Lower half of the hard box that holds a toy's electronics. Origin: centre of the joint with the upper half; y toward the back, z up.

- Room: 81 x 60.3 mm, 28.6 mm deep.
- Cell, 18.6 x 68 mm, along x; axis at y 9, z −15.7. Soft pads fill its ends.
- Board, 1.2 mm, underside at z −2.8. Screw holes (21, 23.5), (−8, −4); 2 mm locating holes (−25, 24.3), (3.5, −17.5).
- Back wall, centred on the joint: USB shell 8.9 x 3.2 at x 6, room for the plug's body 13 x 7.5; key 7 mm at −16; light pipe 3 mm at −8.
- Front wall: soft 5.4 mm necks at x −24, −15.9, −8.1.
- Upper half's screw bosses end at z 4: (−32.5, ±22.5), (32.5, −5), (32.5, 22.5). Inside its rim, at both ends beyond x ±27.85, runs a rebate 1.1 mm wide and 1.8 mm deep.

Only a tool may open it. Moulds have no side actions. 30,000 a year.

Every opening in the side walls is centred on the joint, so this half needs only the lower half of each, as a notch in the rim. That suits a mould without side actions. The part is an ABS tray, 80 x 60 x 28 mm, with 2 mm walls and 1° of draft. The notches for the soft necks make 5 mm holes, so the necks are squeezed by 0.4 mm and seal.

Three ribs, 1.1 mm thick, cradle the cell on a 19 mm curve. They stop at its axis, so it drops in from above.

The board rests on two screw bosses and two posts with locating pins. The bosses are cored from beneath, which avoids thick plastic and sink marks.

Four wells rise from the floor to z = 4 and meet the upper half's bosses. The screws enter from below and their heads lie deep inside, so only a screwdriver opens the box. A lip, 1.5 mm high, stands along both ends and lines the halves up.

The part in build123d (millimetres):

```python
"""Core base."""

from math import radians, tan
from build123d import *

THIN = 1.5
DRAFT = 1.0
RIB_DRAFT = 0.6
PILOT_D = 1.8
CLEAR_D = 2.6
BOSS_D = 5
SHORT_SCREW = 6
WELL_BORE = 4.9
WELL_D = 7.1
FIT = 0.15
CORE_W = 80
CORE_D = 60
CORE_LOW = 28
CORE_WALL, CORE_CORNER, CORE_EDGE = 2, 7, 4
LIP_T, LIP_H, LIP_FROM = 0.95, 1.5, 28
CORE_SCREWS, CORE_SCREW_Z = [(-32.5, -22.5), (-32.5, 22.5), (32.5, -5), (32.5, 22.5)], 4  # the one at y -5 stands back, to keep its steel 15 from the radio antenna at the board's front edge
CELL_D, CELL_L, CELL_Y, CELL_Z = 18.6, 68, 9, -15.7  # 18650 with its protection board, in shrink sleeve
CRADLE_D, CRADLE_X, RIB_T, POST_D = 19, 26, 1.1, 3  # the outer cradles, and the upper half's posts that hold the cell down, bear on the can, 5 short of the protection board
MAIN_BOARD, MAIN_BOARD_Z = (57, -20.5, 27.7, 1.2), -2.8  # width, front edge, back edge, thickness
MAIN_BOARD_SCREWS, MAIN_BOARD_PINS, BOARD_PIN_D = [(21, 23.5), (-8, -4)], [(-25, 24.3), (3.5, -17.5)], 1.8
USB_X = 6
USB_MOUTH_Y = 28.9
USB_SHELL = (8.94, 6.8, 3.2)
USB_PLUG_ROOM = (13, 7.5)
KEY_X = -16
KEY_D = 7
LAMP_X = -8
PIPE_D = 3
MIC_X = -24
BOOT_GRIP = 0.4
BOOT_NECK_D = 5.4
RELIEF_XS = {"switches": -15.9, "eyes": -8.1}
INNER_Y = CORE_D / 2 - CORE_WALL
FLOOR = CORE_WALL - CORE_LOW
BOARD_TOP = MAIN_BOARD_Z + MAIN_BOARD[3]


def post(d, tip, root, at=(0, 0), draft=RIB_DRAFT):
    """A round post or core pin along z: d across at its tip, growing toward its root by the draft."""
    return Solid.make_cone(d / 2, d / 2 + abs(root - tip) * tan(radians(draft)), abs(root - tip), Plane((*at, tip), z_dir=(0, 0, root - tip)))


def rib(x, y, tip, root=FLOOR - 0.5):
    """A rib or a blade of the mould along z, growing toward its root by the draft; it stands on the core's floor unless told."""
    with BuildPart() as blade:
        with BuildSketch(Plane.XY.offset(tip)):
            with Locations((sum(x) / 2, sum(y) / 2)):
                Rectangle(x[1] - x[0], y[1] - y[0])
        extrude(amount=root - tip, taper=-RIB_DRAFT)
    return blade.part


def pilot(mouth, floor, at=(0, 0)):
    """The core pin of a screw's pilot hole: it has its size halfway down."""
    return post(PILOT_D - abs(mouth - floor) * tan(radians(RIB_DRAFT)), floor, mouth, at)


def rod(d, z0, z1, at=(0, 0)):
    return Solid.make_cylinder(d / 2, z1 - z0, Plane((*at, z0)))


def tub(depth, inset=0):
    """A core half's outside, or the room inset in it; depth is signed, from the parting."""
    with BuildPart() as shape:
        with BuildSketch():
            RectangleRounded(CORE_W - 2 * inset, CORE_D - 2 * inset, CORE_CORNER - inset)
        extrude(amount=depth * (1 - inset / abs(depth)), taper=DRAFT)
        fillet(shape.edges().group_by(Axis.Z)[-1 if depth > 0 else 0], CORE_EDGE - inset)
    return shape.part


def lip(play):
    """Along both ends, it locates one half in the other."""
    with BuildPart() as rim:
        with BuildSketch():
            for inset, mode in ((CORE_WALL - LIP_T - play, Mode.ADD), (CORE_WALL + play, Mode.SUBTRACT)):
                RectangleRounded(CORE_W - 2 * inset, CORE_D - 2 * inset, CORE_CORNER - inset, mode=mode)
            Rectangle(2 * (LIP_FROM - play), 2 * CORE_D, mode=Mode.SUBTRACT)
        extrude(amount=LIP_H + 2 * play)
    return rim.part


def openings():
    """USB socket, key, light pipe and soft necks all lie on the parting, so the moulds need no slides. The necks are squeezed; the rest have 0.15 to 0.35 of play a side.
    The box also closes the back of the toy's speaker, so the gaps stay small."""
    with BuildPart() as cutters:
        with BuildSketch(Plane.XZ.offset(0.5 - INNER_Y)):
            with Locations((USB_X, 0)):
                SlotOverall(USB_SHELL[0] + 0.7, USB_SHELL[2] + 0.5)
            for x, d in ((KEY_X, KEY_D + 0.4), (LAMP_X, PIPE_D + 2 * FIT)):
                with Locations((x, 0)):
                    Circle(d / 2)
        extrude(amount=-2 * CORE_WALL)
        with BuildSketch(Plane.XZ.offset(-USB_MOUTH_Y - 0.1)):
            with Locations((USB_X, 0)):
                SlotOverall(*USB_PLUG_ROOM)
        extrude(amount=-CORE_WALL)
        with BuildSketch(Plane.XZ.offset(INNER_Y - 0.5)):
            with Locations(*((x, 0) for x in (MIC_X, *RELIEF_XS.values()))):
                Circle((BOOT_NECK_D - BOOT_GRIP) / 2)
        extrude(amount=2 * CORE_WALL)
    return cutters.part


with BuildPart() as part:
    add(tub(-CORE_LOW))
    add(tub(-CORE_LOW, CORE_WALL), mode=Mode.SUBTRACT)
    add(lip(0))
    # the cell's cradles reach up to its axis
    bed = Pos(0, CELL_Y, CELL_Z + (CRADLE_D - CELL_D) / 2) * Rot(0, 90, 0) * rod(CRADLE_D, -CELL_L, CELL_L)
    add([rib((x - RIB_T / 2, x + RIB_T / 2), (CELL_Y - CRADLE_D / 2 - THIN, CELL_Y + CRADLE_D / 2 + THIN), CELL_Z) - bed for x in (-CRADLE_X, 0, CRADLE_X)])
    for at in CORE_SCREWS:
        add(post(WELL_D, CORE_SCREW_Z, FLOOR - 0.5, at))
        add([post(WELL_BORE, CORE_SCREW_Z - THIN, -CORE_LOW, at), rod(CLEAR_D, 0, CORE_SCREW_Z, at)], mode=Mode.SUBTRACT)
    # the board's bosses, cored from beneath, and its locating pins
    tip = MAIN_BOARD_Z - SHORT_SCREW
    for at in MAIN_BOARD_SCREWS:
        add(post(BOSS_D, MAIN_BOARD_Z, FLOOR - 0.5, at))
        add([pilot(MAIN_BOARD_Z, tip, at), post(CLEAR_D, tip - THIN, -CORE_LOW, at)], mode=Mode.SUBTRACT)
    for at in MAIN_BOARD_PINS:
        add([post(POST_D, MAIN_BOARD_Z, FLOOR - 0.5, at), post(BOARD_PIN_D - 0.3, BOARD_TOP + 0.8, MAIN_BOARD_Z, at, 4)])
    add(openings(), mode=Mode.SUBTRACT)

result = part.part
```
